- Job: carry the knob end of a slide's drive screw and take its thrust.
- Datums: deck surface, deck edge at the knob end, rail's middle.
- Deck: two seats reamed 3 mm, 2.8 mm deep, M2.5 threads below; 2.85 mm in from the edge, 9.5 mm each side of the middle.
- Rail: 25.4 × 8 mm, starting 6.45 mm in. The carriage passes over the bracket as far as the deck edge, through an opening 26.2 mm wide and 8.4 mm high. Its end screws' heads stand up to 2.1 mm beyond the edge; the nearest, 4.7 mm across, is centred 15.5 mm off the middle and 11 mm up.
- Screw: axis 4 mm up, 4.5 mm to the left of the middle, seen from the knob; journal 3.95 mm. Its 7 mm thrust washer bears 6.35 mm in.
- Bush: shank 5.63 × 3.2 mm, entering from outside.
- Drag washer: 16 mm across, lying flat 4.65 mm outside the edge.
- Knob: a 22 mm bore surrounds the outermost 1.6 mm.
- Load: 1.7 kN outward along the screw, estimated.
- Wiped with isopropanol.
- 1,000 a year.

The carriage runs over this bracket, so its block continues the rail's own section, 25.4 × 8 mm. Outside the deck edge it becomes a round boss, 20 mm across and 4 mm long. The 8 mm block alone could not back a 16 mm drag washer. The boss starts 0.65 mm beyond the edge, clear of the carriage, and leaves 1 mm inside the knob. The nearest of the carriage's screw heads passes 0.7 mm from the boss's rim.

Two shoulder screws in reamed 3 mm holes locate the bracket and take the thrust. On average they see 1,700 / 14.1 = 120 MPa in shear. The one nearer the drive screw takes 14/19 of the load, or 177 MPa, which hardened screws carry. The thrust also acts 4 mm above the deck and tips the bracket over the deck edge, 2.85 mm from the screws. That pulls them with 1,700 × 4 / 2.85 = 2,390 N, the nearer one with 1,760 N. They are of class 12.9, which holds 2,700 N at the 1.9 mm neck of an M2.5 thread. Their heads sit 0.2 mm below the top. A 0.1 mm gap to the rail lets these screws alone set the position.

Under the thrust washer the pressure is 1,700 / 24 = 71 MPa, so 6061-T6 is strong enough. It is milled and black anodised. The bush's seat is 4 mm deep; beyond it a 4.3 mm hole clears the journal.

The model, in OpenSCAD:

```openscad
// Screw bracket. Continues the rail at its knob end, and carries the screw's bush in a round boss.

$fn = 96;

IN = 25.4;
EDGE = 0.2;  // broken edges
RAIL_H = 8;
TRAVEL = IN / 2;
RAIL_W = 1 * IN;
SCREW_SIDE = 4.5;
SCREW_H = RAIL_H / 2;
SEAT_DEPTH = 4;
THRUST_AT = TRAVEL / 2;  // the bracket's inner face
BRACKET_L = 7;
BRACKET_SCREW_SPACING = 19;
BRACKET_CBORE_D = 5.3;
BRACKET_CBORE_H = 2.2;
SHOULDER_D = 3;
JOURNAL_CLEAR = 4.3;
BOSS_D = 20;
BOSS_L = 4;
BUSH_D = 5.6;
BRACKET_AT = THRUST_AT - BRACKET_L / 2;
BRACKET_WALL = BRACKET_L + BOSS_L;
BOSS_FACE = [THRUST_AT - BRACKET_WALL, SCREW_SIDE, SCREW_H];
eps = 0.01;

// A flat-bottomed bore with a lead-in, down from the origin.
module seat(d, depth) {
    translate([0, 0, -depth])
        cylinder(d = d, h = depth + eps);
    translate([0, 0, -EDGE])
        cylinder(r1 = d / 2, r2 = d / 2 + EDGE + eps, h = EDGE + eps);
}

// A round boss with a broken outer edge, up from the origin.
module boss() {
    hull() {
        cylinder(d = BOSS_D, h = BOSS_L - EDGE);
        cylinder(d = BOSS_D - 2 * EDGE, h = BOSS_L);
    }
}

// A counterbored through hole, down from the rail's top.
module screw_hole() {
    translate([0, 0, -eps])
        cylinder(d = SHOULDER_D, h = RAIL_H + 2 * eps);
    translate([0, 0, RAIL_H - BRACKET_CBORE_H])
        cylinder(d = BRACKET_CBORE_D, h = BRACKET_CBORE_H + eps);
}

module bracket() {
    difference() {
        translate([THRUST_AT - BRACKET_L, 0, 0]) {
            translate([0, -RAIL_W / 2, 0])
                cube([BRACKET_L, RAIL_W, RAIL_H]);
            translate([0, SCREW_SIDE, SCREW_H])
                rotate([0, -90, 0])
                    boss();
        }

        translate(BOSS_FACE)
            rotate([0, -90, 0]) {
                seat(BUSH_D, SEAT_DEPTH);
                translate([0, 0, -BRACKET_WALL - eps])
                    cylinder(d = JOURNAL_CLEAR, h = BRACKET_WALL + 2 * eps);
            }

        for (side = [-1, 1])
            translate([BRACKET_AT, side * BRACKET_SCREW_SPACING / 2, 0])
                screw_hole();
    }
}

bracket();
```
